Datum: the rod's front tip; z to the rear.
- Job: push a locking wedge back when the tool opens, keep a long coil spring straight, and set the moment at which the wedge engages.
- Front: a flat tappet pushes on the tip.
- Wedge: an M3 × 0.5 thread from z = 2.3 to 7.2. The rod must adjust 1 mm either way, in steps of about 0.02 mm, and then hold its setting through 10,000 lockings.
- Spring: 5.6 mm inside, from z = 4 rearward, with up to 32 N.
- Rear: with the tool fully open to thick work, a fixed collar comes to z = 32. Through its 3.6 mm bore a key must reach the rod for setting at final test.
- 50,000 a year.

Setting to 0.02 mm is 15° of turn on a 0.5 mm pitch, which a hexagon key can manage. A 2.5 mm key passes the collar's bore, but its socket is 2.9 mm over the corners and wouldn't fit in an M3 shank. The rear of the rod is therefore 4.6 mm thick. This also guides the spring, with 0.5 mm of clearance all round.

The rod is cold headed from 23MnB4, socket included, and the thread is rolled from z = 2.3 to 9.0. That leaves 1.8 mm beyond the wedge's thread for adjustment. A nylon patch on the thread holds the setting. Ahead of the thread a plain 2.3 mm nose meets the tappet, so the thread itself is never struck.

It is 28 mm long and stays 4 mm short of the collar at the end of its travel. It is hardened because its tip takes a push at every opening, and blackened.

The part in CadQuery (millimetres):

```python
"""Guide rod."""

from math import cos, pi
import cadquery as cq

ROD_TIP = 13
ROD_END = 41
ROD_NOSE_D = 2.3
ROD_THREAD = (3, 15.3, 22)
ROD_NECK = 2.68
ROD_D = 4.6
ROD_SOCKET = (2.5, 2.5)

thread_d = ROD_THREAD[0]
nose, (start, end), length = ROD_NOSE_D / 2, (x - ROD_TIP for x in ROD_THREAD[1:]), ROD_END - ROD_TIP

rod = (
    cq.Workplane("XZ")
    .polyline([
        (0, 0),
        (nose, 0),
        (nose, start - 0.3),
        (thread_d / 2, start),
        (thread_d / 2, end),
        (ROD_NECK / 2, end + 0.3),
        (ROD_D / 2, end + 2.3),
        (ROD_D / 2, length),
        (0, length),
    ])
    .close()
    .revolve(360, (0, 0), (0, 1))
    .faces("<Z").edges().fillet(0.2)
    .faces(">Z").edges().fillet(0.4)
)

socket = (
    cq.Workplane("XY", origin=(0, 0, length))
    .polygon(6, ROD_SOCKET[0] / cos(pi / 6))
    .extrude(-ROD_SOCKET[1])
)

result = rod.cut(socket)
```
